We need the floor of a compressor cabinet, 75 kg filled, that two people lift by a front and a rear rail. Places are x/y in mm from the middle of the cover's front edge; heights are from the underside, which stands on 15 mm feet.

- Cover: 446.96 between its sides. End walls: inner faces at y 6.68 and 385.98; their side flanges, 1.52 thick, lie against the cover's sides up to y 27.16 in front and from y 365.5 behind.
- Feet, M5 from below: ±195/45, ±195/345.
- M6 from above: capsule 126.7/176, −32.7/176, 47/38; cooler 47/228.6, −38.4/80.7, 132.4/80.7; adsorber 165/227, 165/353; separator −98.8/250, −18.8/250, −98.8/330, −18.8/330.
- Tank, M6 from below: −196/77, −132/77, −196/316, −132/316.
- Each rail: five M5 studs at height 22, x 0, ±90, ±180.
- Earth stud, M5: 15/345.
- Two stiffening ribs, 11 deep, lie underneath at x −68.5 and 87.

Indoors, 10 to 38 °C. 400 a year, without press tools.

The floor ties the whole unit together and carries 75 kg from its two ends. I laser-cut it from 3.04 mm DC01 and fold up all four edges, which needs only plain bends.

The 35 mm edges make a stiff tray, and the end ones hold the rail studs: 75 × 9.81 / 2 / 5 = 74 N on each. They turn upward because only 15 mm are free below, and the ribs take 11 of these. Outside, the tray measures 446.96 × 379.3 mm, so cover and end walls lie directly against it.

Holes of 8.7 mm take pressed-in M6 nuts. The heavy units can then be screwed down from above, with nobody holding a nut underneath. The tank's screws come from below, through plain 6.6 mm holes. Small ears close the corners and stay 3.5 mm clear of the folds' ends, so they do not hinder bending. Powder coat keeps off rust; the nut holes, the rail studs' holes and the earth point stay bare.

CAD program (FreeCAD, mm):

```python
"""Base."""

import math

import FreeCAD as App
import Part
from FreeCAD import Vector

RIGHT = Vector(1, 0, 0)
BACK = Vector(0, 1, 0)
UP = Vector(0, 0, 1)
THIN, MEDIUM, THICK = 1.52, 1.9, 3.04  # steel sheet
BEND_R = {THIN: 1.5, MEDIUM: 2, THICK: 3}  # inside radius
CLEAR = {3: 3.4, 4: 4.5, 5: 5.5, 6: 6.6, 8: 8.5}
CLINCH = {3: (4.2, 6.3, 1.5), 4: (5.4, 7.9, 2), 5: (6.4, 8.7, 2), 6: (8.7, 11, 4)}  # shank, body, height
RUBBER_FOOT_H = 15  # height
WIDTH = 450
DEPTH = 390
FOOT_H = RUBBER_FOOT_H
FEET = [Vector(x, y, 0) for x in (-195, 195) for y in (45, DEPTH - 45)]
INSIDE = WIDTH / 2 - THIN
FASCIA_Y = 2.5
FASCIA_T = 2.66
WALL_Y = FASCIA_Y + FASCIA_T  # outer face of the front wall
FRONT_IN = WALL_Y + THIN
REAR_OUT = DEPTH - FASCIA_Y
REAR_IN = REAR_OUT - THIN
BASE_FLANGE, BASE_END_W, BASE_SIDE_Y, BASE_RELIEF = 35, 410, 30, 3.5
RAIL_STUD_X, RAIL_STUD_Z = (-180, -90, 0, 90, 180), 37
SIGHT_AT = (47, 86)
CAPSULE_X = SIGHT_AT[0]
CAPSULE_Y = 130
LEG_ANGLES = (30, 150, 270)
MOUNT_R = 92
COIL_R = 86
COIL_STEP = 9.9
HELIUM_COIL = dict(radius=COIL_R + 2 * COIL_STEP)
POST_R = 80.6
POST_SCREW = 18
POST_ANGLES = (90, 210, 330)
SEPARATOR_X = CAPSULE_X - HELIUM_COIL["radius"]
SEPARATOR_Y = 290
SEPARATOR_BOLTS = 80
ADSORBER_X = 165
ADSORBER_Y = SEPARATOR_Y
ADSORBER_BOLTS = 126
TANK_X = -164
SADDLE_Y = (95, 298)
SADDLE_BOLTS = 64
SADDLE_BOLT_Y = 18
BASE_BOND = Vector(15, 345, 0)


def corners(size):
    return [Vector(x * size[0] / 2, y * size[1] / 2, 0) for x in (-1, 1) for y in (-1, 1)]


def polar(r, angle):
    a = math.radians(angle)
    return Vector(r * math.cos(a), r * math.sin(a), 0)


CAPSULE = Vector(CAPSULE_X, CAPSULE_Y, 0)
SEPARATOR = Vector(SEPARATOR_X, SEPARATOR_Y, 0)
ADSORBER = Vector(ADSORBER_X, ADSORBER_Y, 0)
MOUNTS = [CAPSULE + polar(MOUNT_R, a) for a in LEG_ANGLES]
POST_SCREWS = [CAPSULE + polar(POST_R + POST_SCREW, a) for a in POST_ANGLES]
SADDLE_SCREWS = [
    Vector(TANK_X + x * SADDLE_BOLTS / 2, y + way * SADDLE_BOLT_Y, 0)
    for y, way in zip(SADDLE_Y, (-1, 1))
    for x in (-1, 1)
]
ADSORBER_SCREWS = [ADSORBER + Vector(0, y * ADSORBER_BOLTS / 2, 0) for y in (-1, 1)]
SEPARATOR_SCREWS = [SEPARATOR + at for at in corners((SEPARATOR_BOLTS, SEPARATOR_BOLTS))]
BASE_NUTS = MOUNTS + POST_SCREWS + ADSORBER_SCREWS + SEPARATOR_SCREWS


def holes(d, places):
    return [Part.makeCylinder(d / 2, THICK, at) for at in places]


def slab(size, at, r=0.0):
    box = Part.makeBox(size[0], size[1], THICK, Vector(at[0] - size[0] / 2, at[1] - size[1] / 2, 0))
    if r:
        box = box.makeFillet(r, [e for e in box.Edges if e.BoundBox.ZLength > THICK / 2])
    return box


def fold(across, low, high, t, along, start, end):
    """Folded sheet: a channel with the outer faces of its flanges at low and high across; it runs from start to end along."""

    def point(a, z):
        return across * a + UP * z + along * start

    def skin(inset, r):
        a, b, z = low + inset, high - inset, inset
        k = r * (1 - math.sqrt(0.5))
        return [
            Part.LineSegment(point(a, BASE_FLANGE), point(a, z + r)),
            Part.Arc(point(a, z + r), point(a + k, z + k), point(a + r, z)),
            Part.LineSegment(point(a + r, z), point(b - r, z)),
            Part.Arc(point(b - r, z), point(b - k, z + k), point(b, z + r)),
            Part.LineSegment(point(b, z + r), point(b, BASE_FLANGE)),
        ]

    section = skin(0, BEND_R[t] + t)
    section.append(Part.LineSegment(point(high, BASE_FLANGE), point(high - t, BASE_FLANGE)))
    section += reversed(skin(t, BEND_R[t]))
    section.append(Part.LineSegment(point(low + t, BASE_FLANGE), point(low, BASE_FLANGE)))
    wire = Part.Wire([s.toShape() for s in section])
    return Part.Face(wire).extrude(along * (end - start))


sides = fold(RIGHT, -INSIDE, INSIDE, THICK, BACK, BASE_SIDE_Y, DEPTH - BASE_SIDE_Y)
ends = fold(BACK, FRONT_IN, REAR_IN, THICK, RIGHT, -BASE_END_W / 2, BASE_END_W / 2)
bend = THICK + BEND_R[THICK]
floor = slab((2 * (INSIDE - bend), REAR_IN - FRONT_IN - 2 * bend), (0, (FRONT_IN + REAR_IN) / 2))

left, right = BASE_END_W / 2 + BASE_RELIEF, INSIDE - THIN - 1
ears = []
for x in (-1, 1):  # ears close the corners
    for near, far in ((FRONT_IN + 1, BASE_SIDE_Y - BASE_RELIEF), (DEPTH - BASE_SIDE_Y + BASE_RELIEF, REAR_IN - 1)):
        ears.append(slab((right - left, far - near), (x * (left + right) / 2, (near + far) / 2), r=1.5))

base = floor.multiFuse([sides, ends] + ears).removeSplitter()

cuts = holes(CLINCH[5][0], FEET)
cuts += holes(CLINCH[6][0], BASE_NUTS)
cuts += holes(CLEAR[6], SADDLE_SCREWS)
cuts += holes(5, [BASE_BOND])
for x in RAIL_STUD_X:
    cuts.append(Part.makeCylinder(5 / 2, DEPTH, Vector(x, 0, RAIL_STUD_Z - FOOT_H), BACK))

result = base.cut(cuts)
Part.show(result)
```
